- Job: lower bearing of a drop-out fuse holder on a pole. It carries the holder's trunnions, lets a hook stick lift them out, and stops the fall.
- Datum: trunnion axis at mid-width; x toward the insulator, z away from the latch (down on the pole).
- Steel support: flat face at z = −25.5, 29.4 wide with rounded edges, starting at x = 38; M10 bolt at x = 51.
- The same bolt clamps a contact strip, 39 wide, whose foot lies at z = −12.5 and whose fingers run to the trunnions.
- Holder: trunnions 13 diameter, 54 over their ends. Its two side bars are 15 wide and lie between 13.5 and 19.3 from mid-plane. Closed, they lean 22.5° from −z, away from the insulator.
- Beside the bars, 4.2 of each trunnion is cut to 8 thick by one flat, 1.5 from the axis. At 146° open, this flat lies 10° from z and faces the insulator.
- Closed, a stud on the holder points toward the insulator at z = −17.5 and ends at x = 30. Its nut, 20 in diameter, clamps the fuse link's tail; it ends at x = 28 over a tail squeezed to 6, and further out over a thicker one.
- Removal only near 146°; stop at 168°, with about 95 N m. A 30 tube must pass the stop.
- Outdoors; 20,000 a year.

Open slots, lips and stops on two facing cheeks would need many milling set-ups, so I investment cast the hinge in aluminium bronze, which also stands the weather. The bolt hole is drilled, at 10.2 mm, so that the bolt sets the contact fingers true to the seats.

The cheeks stand 40 mm apart, just clear of the holder, and flare to about 47 mm at the mouth to lead it in. They are 6 mm thick, with a panel sunk 1.5 mm inside a rim.

Each seat is 13.8 mm round and opens toward the latch, so on the pole the trunnions drop in from above. The slot leans 10°, in line with the trunnions' flats at 146°. A 2.5 mm lip narrows it to 9.6 mm: the 8 mm flat passes, the full 13 mm doesn't.

Shoulders 3.8 mm high stop the bars and leave 32.4 mm for the tube. They bear on about 2 x 12 x 3.1 mm at a 13 mm lever, so 95 N m gives roughly 100 MPa. Skirts astride the support stop the hinge turning.

The part in build123d (millimetres):

```python
"""Hinge."""

from math import cos, radians, sin
from build123d import *

HINGE_ARM = 181
ROD_D = 15
PAD_T = 0.4 * ROD_D
PAD_W = 1.96 * ROD_D
BOLT_X = -67
TRUNNION_X = -118
TRUNNION_Z = 209.5
SEAT_D = 13.8
SLOT_LEAN = 10
CHEEK_IN, CHEEK_OUT, CHEEK_R, CHEEK_END, PANEL_DEPTH, RIM_W = 20, 26, 21, 29, 1.5, 4
FLARE = [(-33, CHEEK_OUT - 2), (-19, CHEEK_IN)]  # leads the holder in between the cheeks
HINGE_BASE, HINGE_TOP = HINGE_ARM + PAD_T / 2 - TRUNNION_Z, -12.5
HINGE_BOLT, FIT_HOLE = BOLT_X - TRUNNION_X, 10.2  # the bolt sets the fingers to the seats
NECK_X, BOSS_D, FLANGE_T, SKIRT_H = 33, 24, 5, 2
RECESS = [(CHEEK_END, 15), (34, 11, 3)]  # room for the holder's stud and its nut, over the thickest fuse-link tail
STOP_FOOT, STOP_TOP, STOP_H = 7, 19.2, 3.8  # shoulders inside the cheeks; the tube passes between them
STOP_BACK = [(23, 9.8, 0.5), (16, 9.8, 6), (13, 5.3, 1)]
LIP_AT = 2.7
LIP_T = 2.5
LEAN = 22.5
BAR_W = 15
SWING = 168
HIGH = (Align.CENTER, Align.CENTER, Align.MAX)


def polar(start, length, angle):
    return start[0] + length * cos(radians(angle)), start[1] + length * sin(radians(angle))


def leaning(start, across, along, lean=LEAN):
    """A point measured across and along a line that leans from z."""
    return polar(polar(start, across, -lean), along, 90 - lean)


def rounded(*corners):
    """An outline from corners (x, y) or (x, y, radius)."""
    with BuildSketch() as outline:
        Polygon(*[c[:2] for c in corners], align=None)
        for x, y, radius in (c for c in corners if len(c) == 3):
            fillet(outline.vertices().sort_by_distance((x, y))[0], radius)
    face = outline.face()
    return face if face.normal_at().Z > 0 else -face


def both_sides(half):
    return half + [(x, -y, *radius) for x, y, *radius in reversed(half)]


STOP_FACE = [leaning((0, 0), BAR_W / 2, along, LEAN + SWING - 180) for along in (STOP_FOOT, STOP_TOP)]

seat, low = SEAT_D / 2, -21

def slot(across, along):
    return leaning((0, 0), across, along, SLOT_LEAN)

with BuildPart() as hinge:
    with BuildSketch(Plane.XZ.offset(CHEEK_IN)):
        add(rounded((NECK_X, HINGE_BASE), (NECK_X, HINGE_TOP), (CHEEK_END, 6.5, 5), (-6.5, 27.5, CHEEK_R), (-32, -8.5, 6), (-22, -25.5, 2.5), (-17, -22.5, 2.5),
                    (-23.5, -10, 1.5), (*slot(-seat, -4.5), 2), slot(-seat, 0), slot(seat, 0), (*slot(seat, -9), 8), (-2, low - 1, 2), (CHEEK_END - 10, low, 10)))
        Circle(seat, mode=Mode.SUBTRACT)
    extrude(amount=CHEEK_OUT - CHEEK_IN)
    fillet(hinge.faces().sort_by(Axis.Y)[0].edges().filter_by(lambda edge: edge.center().X < NECK_X - 0.1 and edge.length > 0.01), 0.9)
    with BuildSketch(Plane.XZ.offset(CHEEK_OUT)):  # the sunk panel inside the rim
        add(rounded((CHEEK_END - 2, low + 3, 1.5), (CHEEK_END - RIM_W, 4, 2), (-5.5, 22.5, CHEEK_R - RIM_W), (-25, -6, 1), (-seat, 3), (seat + RIM_W, 0), (seat + RIM_W, -10, 10), (seat, low + 3, 1)))
        Circle(seat + RIM_W, mode=Mode.SUBTRACT)
    extrude(amount=-PANEL_DEPTH, mode=Mode.SUBTRACT)
    fillet(hinge.edges().filter_by_position(Axis.Y, PANEL_DEPTH - CHEEK_OUT - 0.1, PANEL_DEPTH - CHEEK_OUT + 0.1).filter_by(lambda edge: edge.is_interior), 0.8)
    with BuildSketch(Plane.XZ.offset(CHEEK_IN)):  # lip
        add(rounded(slot(LIP_AT, -1), slot(LIP_AT, -19.5), slot(seat + 1, -17), slot(seat + 1, -1)))
        Circle(seat, mode=Mode.SUBTRACT)
    extrude(amount=LIP_T)
    with BuildSketch(Plane.XZ.offset(CHEEK_IN)):
        add(rounded(*[(*corner, 0.5) for corner in STOP_FACE], *STOP_BACK))
    extrude(amount=-STOP_H)
    mirror(about=Plane.XZ)
    with BuildSketch():
        add(rounded(*both_sides(FLARE)))
    extrude(amount=2 * CHEEK_R, both=True, mode=Mode.SUBTRACT)
    with BuildSketch(Plane.XY.offset(HINGE_BASE)):
        add(rounded(*both_sides([*RECESS[::-1], (CHEEK_END, CHEEK_OUT), (NECK_X, CHEEK_OUT), (NECK_X + 6, CHEEK_OUT - 1.5, 2), (NECK_X + 11, BOSS_D / 2, 3),
                                 (HINGE_BOLT + BOSS_D / 2, BOSS_D / 2, 7)])))
    extrude(amount=HINGE_TOP - HINGE_BASE)
    with BuildSketch(Plane.XY.offset(HINGE_BASE - SKIRT_H)):  # flange, with skirts astride the steel support
        add(rounded(*both_sides([(NECK_X, PAD_W / 2 + 3), (HINGE_BOLT + 4, PAD_W / 2 + 3, 2)])))
    extrude(amount=SKIRT_H)
    with BuildSketch(Plane.XY.offset(HINGE_BASE)):
        add(rounded(*both_sides([(NECK_X + 2, PAD_W / 2 + 3), (HINGE_BOLT + 4, PAD_W / 2 + 3, 2)])))
    extrude(amount=FLANGE_T)
    fillet(hinge.edges().filter_by_position(Axis.Z, HINGE_BASE + FLANGE_T - 0.1, HINGE_BASE + FLANGE_T + 0.1).filter_by(lambda edge: edge.center().X > NECK_X and edge.is_interior), 0.8)
    with Locations((HINGE_BOLT, 0, HINGE_BASE)):
        Box(2 * BOSS_D, PAD_W + 0.6, SKIRT_H, align=HIGH, mode=Mode.SUBTRACT)
        Hole(FIT_HOLE / 2)

result = hinge.part
```
